Travelling nut of a robot finger's drive: it climbs a screw and pushes a link. Datum is the link's pin axis with the finger open; z points up along the screw.

- Screw: M4 × 0.7 stainless, its tip at z = −7.25. It applies 87 N mm at stall.
- Stroke: 9.7 mm upward.
- Link: 3 mm thick, eye radius 2, on a hardened pin 2 × 8. It leans up to 8° from the axis.
- Housing: aluminium, 11.6 mm wide, with a 6 mm reamed bore from z = −22.8 up. A slot 3.8 mm wide crosses it from z = −3.5 to its top face at +8.8. Slot and bore are cut in different set-ups.
- The part must not turn with the screw.
- Axial load up to 365 N, mostly pushing up.
- Greased for life; dry, indoors.
- 1,200 a year.

A nut that slides in aluminium and runs on stainless steel calls for phosphor bronze. It is turned and tapped from bar, then its head is milled.

The shank is 5.96 mm across and guides in the bore with 0.04 mm of play. The head is 9.6 mm wide and milled to 3.7 mm thick, so it runs in the cross slot and can't turn. It has 0.1 mm of play there, more than the shank, because slot and bore won't line up perfectly. The bore guides; the slot takes only torque.

With the finger closed, 5.4 mm of screw is still engaged. The thread then sees about 365 N / 32 mm² = 11 MPa. At the open end the screw reaches some 15 mm in, so the thread is 17.2 mm deep.

A fork 3.2 mm wide takes the link. The pin is pressed into a 1.99 mm hole, 2.2 mm under the top. Overall length is 24.5 mm, which stays just clear of the bore's lower end.

CAD program (FreeCAD, mm):

```python
"""Plunger. It stands on z = 0; the link pin's axis, the brief's datum, is at z = 22.3 here."""

import FreeCAD as App
import Part
from FreeCAD import Vector

LINK_PIN_D = 2
PIN_SEAT = LINK_PIN_D - 0.01
EYE_LEAD_IN = 0.2
LINK_T = 3
PLUNGER_HEAD, PLUNGER_PLAY, FORK_PLAY, FORK_DEEP = 2.2, 0.04, 0.2, 4.5
PLUNGER_D, PLUNGER_LENGTH = 6, 24.5
SCREW, PITCH, THREAD, DRILL = 4, 0.7, 17.2, 18.4
FORK = LINK_T + FORK_PLAY
CROSSHEAD_D, CROSSHEAD_L, GUIDE_W = 9.6, 5.3, 3.8  # the plunger's flat head runs in a slot across the housing, and so cannot turn
CROSSHEAD_FLAT_L = CROSSHEAD_L + 0.2  # its flats run out on the shank
CROSSHEAD_PLAY = 0.1  # the bore guides the plunger; the slot takes only the screw's torque
LEAD_IN = 0.3
PLUS_X = Vector(1, 0, 0)
PLUS_Z = Vector(0, 0, 1)


def bore(shape, at, way, *steps):
    """A stepped hole from a point: a diameter and a depth for each step."""
    for diameter, depth in steps:
        shape = shape.cut(Part.makeCylinder(diameter / 2, depth, at, way))
    return shape


def lead_in(shape, at, way, diameter, size=LEAD_IN):
    return shape.cut(Part.makeCone(diameter / 2 + size, diameter / 2 - 0.1, size + 0.1, at, way))


def turned_plunger():
    """The shank and the round head, with their ends chamfered."""
    r, end_r, top = (PLUNGER_D - PLUNGER_PLAY) / 2, CROSSHEAD_D / 2, PLUNGER_LENGTH
    head_z = top - CROSSHEAD_L
    body = Part.makeCone(r - LEAD_IN, r, LEAD_IN).multiFuse([
        Part.makeCylinder(r, head_z - LEAD_IN, Vector(0, 0, LEAD_IN)),
        Part.makeCylinder(end_r, CROSSHEAD_L - LEAD_IN, Vector(0, 0, head_z)),
        Part.makeCone(end_r, end_r - LEAD_IN, LEAD_IN, Vector(0, 0, top - LEAD_IN)),
    ])
    # the seams go to +y, where the flats cut them off the head
    return body.removeSplitter().rotated(Vector(0, 0, 0), PLUS_Z, 90)


def fork_slot():
    """The slot for the link, with a lead-in at its mouth."""
    w, top = FORK / 2, PLUNGER_LENGTH
    mouth = w + EYE_LEAD_IN
    corners = [
        (-w, top - FORK_DEEP), (w, top - FORK_DEEP), (w, top - EYE_LEAD_IN), (mouth, top),
        (0, top + mouth), (-mouth, top), (-w, top - EYE_LEAD_IN), (-w, top - FORK_DEEP),
    ]
    profile = Part.makePolygon([Vector(x, -PLUNGER_D, z) for x, z in corners])
    return Part.Face(profile).extrude(Vector(0, 2 * PLUNGER_D, 0))


def forked_plunger(pin_hole):
    top = PLUNGER_LENGTH
    plunger = turned_plunger()
    plunger = bore(plunger, Vector(0, 0, 0), PLUS_Z, (SCREW, THREAD), (SCREW - PITCH, DRILL))
    plunger = plunger.cut(fork_slot())
    plunger = bore(plunger, Vector(-PLUNGER_D, 0, top - PLUNGER_HEAD), PLUS_X, (pin_hole, 2 * PLUNGER_D))
    for side in (-1, 1):
        plunger = lead_in(plunger, Vector(side * CROSSHEAD_D / 2, 0, top - PLUNGER_HEAD), Vector(-side, 0, 0), pin_hole)
    return plunger


flank, top = (GUIDE_W - CROSSHEAD_PLAY) / 2, PLUNGER_LENGTH
plunger = forked_plunger(PIN_SEAT)
for y in (-CROSSHEAD_D, flank):
    plunger = plunger.cut(Part.makeBox(
        2 * CROSSHEAD_D, CROSSHEAD_D - flank, CROSSHEAD_FLAT_L + 1,
        Vector(-CROSSHEAD_D, y, top - CROSSHEAD_FLAT_L)))

result = plunger.removeSplitter()
Part.show(result)
```
